A bench-top CO2 incubator takes its gas from the lab's hose through a thin panel on its side. We need the fitting that joins that hose to the one inside.

- **Panel:** 1 mm steel with a round 10.2 mm hole, reached from both sides during assembly. Its outer face is the datum.
- **Outside:** a hose of 6 mm bore, pushed on by hand. The fitting must end within 56 mm of the panel, or it sticks out past the cabinet.
- **Inside:** a silicone hose of 4.5 mm bore under a spring clip. Its end lies 12 mm behind the datum and it needs 10 mm of grip. A gas filter begins 54 mm behind the datum.
- **Gas:** dry CO2 at 0.3 bar, through a clear bore of at least 2 mm.
- **Surroundings:** room air, wiped with 70% ethanol.
- **Quantity:** 3,000 a year.

Two hose sizes and a thin panel meet here, so one piece carries a barb, a thread and a plain spigot. It is turned from 14 mm hexagon brass bar. The head keeps the bar's flats, so a spanner fits without any milling.

An M10 × 1 thread passes the 10.2 mm hole and takes a nut inside. Under the head, an 8.4 mm undercut runs for 2 mm. The panel is only 1 mm thick, so the end of the thread can't hold the nut off it.

The barb's 4.8 mm tip enters the 6 mm hose, and its 6.5 mm crest stretches it. A 2 mm groove behind the crest leaves a square shoulder to catch the hose. The gas pushes it off with only 0.03 N/mm² × 33 mm² = 1 N. Grip against a tug is to be tested.

Inside, a 5 mm spigot stretches the 4.5 mm hose. The 3 mm bore leaves a 1.1 mm wall at the groove.

The part in CadQuery (millimetres):

```python
"""Gas nipple."""

import math

import cadquery as cq

BARB_D = 5
NIPPLE_IN, NIPPLE_OUT, NIPPLE_HEX, NIPPLE_HEAD, NIPPLE_BORE = 22, 23, 14, 4, 3


def turned(*points):
    """A body of revolution about z from (radius, height) points."""
    return cq.Workplane("XZ").polyline(points).close().revolve(360, (0, 0, 0), (0, 1, 0))


nipple = (
    cq.Workplane("XY")
    .polygon(6, NIPPLE_HEX / math.cos(math.pi / 6))
    .extrude(NIPPLE_HEAD)
    .union(turned((0, -NIPPLE_IN), (2.1, -NIPPLE_IN), (BARB_D / 2, 1 - NIPPLE_IN), (BARB_D / 2, -10), (4.4, -10), (5, -9.4), (5, -2), (4.2, -2), (4.2, 0), (3.25, 0),
                  (3.25, NIPPLE_OUT - 8), (2.6, NIPPLE_OUT - 8), (2.6, NIPPLE_OUT - 6), (3.25, NIPPLE_OUT - 6), (2.4, NIPPLE_OUT), (0, NIPPLE_OUT)))
    .faces(">Z")
    .workplane()
    .hole(NIPPLE_BORE)
)

result = nipple
```
